Solder doesn't wet bare ceramic. This part covers the middle of an alumina tile so that the tile can be soldered into a rectifier module. One goes on each face, and the same part has to serve both. Datum: the tile's centre in plan, the foil's own lower face in height.

- Tile: 24.5 x 26 x 0.63 mm. At least 1.8 mm of bare ceramic must remain on every side for insulation.
- Upper side: a copper pad of 19.5 x 21 mm is soldered on, centred. The solder needs a visible edge all round it.
- Lower side: soldered to a copper baseplate.
- 110 W of heat passes through.
- The joint to the ceramic must add no poorly conducting layer and must survive soldering at about 250 °C.
- Height: 0.5 mm at most on each face.
- 600,000 a year.

Tough-pitch copper suits the joint as well as the heat. Its oxygen forms a eutectic with copper near 1070 °C that bonds directly to alumina, so no glue or separate braze lies in the heat path. The foil is left bare for this reason.

It measures 20.5 x 22 mm. That is 0.5 mm more than the pad on each side, enough to show the solder's edge, and leaves 2 mm of bare ceramic. The corners have a 1 mm radius.

At 0.3 mm thick its own thermal resistance is negligible: 110 W × 0.3 mm / (390 W/m·K × 306 mm²) is about 0.3 K, even if only a 17.5 mm square carries the heat. Equal foils on both faces pull equally on the ceramic as it cools and keep it flat. A plain blank from strip suits 600,000 a year.

The part in FreeCAD (millimetres):

```python
"""Tile foil, centred on the tile in plan; z = 0 is the foil's own lower face, not the tile's centre."""

import FreeCAD as App
import Part
from FreeCAD import Vector

RAIL_W = 21
PAD_L = 19.5
FOIL_T, FOIL_STEP = 0.3, 0.5                                # the foil stands out round the pad
TILE_R = 1
FOIL_L, FOIL_W = PAD_L + 2 * FOIL_STEP, RAIL_W + 2 * FOIL_STEP
length = FOIL_L
width = FOIL_W
radius = TILE_R
thickness = FOIL_T

flat = Part.makeBox(length, width, thickness, Vector(-length / 2, -width / 2, 0))
corners = [e for e in flat.Edges
           if abs(e.BoundBox.ZLength - thickness) < 0.01 and e.BoundBox.DiagonalLength < thickness + 0.01]

result = flat.makeFillet(radius, corners)
Part.show(result)
```
